Inside each finger of a robot hand, a pair of equal plates forms a rocker that turns a rod's pull into the pull of a link. Design the plate. Datum: the pivot's axis, with u and v in the plate's plane; mm.

1. Pivot: a steel collar of 3.47 diameter, on which the plate turns by about 60° with little grease.
2. Link pin at (3.3, 10) and rod pin at (13.8, 2.1). Both have 2.02 ends and shoulders, and hold the pair together.
3. Between the pin's shoulder and the finger's wall there is 1.3.
4. The rod can lean sideways over the lower edge between pivot and rod pin. Keep a circle of radius 3 about (6.4, −0.95) clear.
5. The pair carries up to 225 N at the rod pin and 210 N at the link pin, both ways.
6. 1,600 a year.

The plate is lever and bearing in one. With 1.3 mm of width there is no good place for a separate bush, so I make the whole plate of phosphor bronze, which runs on the steel collar itself. It is laser-cut from 1.2 mm sheet, which leaves 0.1 mm to the wall, and its holes are reamed.

The pivot hole is 3.5 mm, for 0.03 mm of play. The pin holes are 2 mm, so the pins' 2.02 mm ends press in up to their shoulders and keep the two plates parallel.

The outline wraps the three holes with radii of 2.6, 2.2 and 2.15 mm. Its lower edge follows the 3 mm circle that the rod needs. The metal is thinnest at the pivot, 0.85 mm either side. With rod and link pulling at right angles the pivot takes 308 N, half on each plate: 154/(2 × 0.85 × 1.2) = 75 MPa.

The part in OpenSCAD (millimetres):

```openscad
// Rocker plate. Hollow between hub and rod pin, where the centre rod passes when the knuckle is bent

$fn = 96;

link_pin = [3.3, 10];
rod_pin = [13.8, 2.1];
PIN_D = 2;
ROCKER_BORE = 3.5;
SHEET = 1.2;

function wrap(a) = a - 360 * floor(a / 360);

// Direction of the band from one wheel to the next.
function way(a, b) =
    atan2(b[1] - a[1], b[0] - a[0]) - asin((b[2] - a[2]) / norm([b[0] - a[0], b[1] - a[1]]));

function on(w, a) = [w[0] + w[2] * sin(a), w[1] - w[2] * cos(a)];

// The outline of a band laid anticlockwise round circles [u, v, r]; a negative radius is a hollow.
module belt(wheels) {
    n = len(wheels);
    ways = [for (k = [0 : n - 1]) way(wheels[k], wheels[(k + 1) % n])];
    polygon([
        for (k = [0 : n - 1])
            let (
                w = wheels[k],
                start = ways[(k + n - 1) % n],
                turn = sign(w[2]) * wrap(sign(w[2]) * (ways[k] - start)),
                steps = max(1, ceil(abs(turn) / 360 * $fn))
            )
            for (i = [0 : steps]) on(w, start + turn * i / steps)
    ]);
}

module disc(at, d) {
    translate(at) circle(d = d);
}

linear_extrude(SHEET)
    difference() {
        belt([
            [0, 0, 2.6],
            [6.4, rod_pin[1] / 2 - 2, -3],
            [rod_pin[0], rod_pin[1], 2.15],
            [link_pin[0], link_pin[1], 2.2]
        ]);
        disc([0, 0], ROCKER_BORE);
        disc(link_pin, PIN_D);
        disc(rod_pin, PIN_D);
    }
```
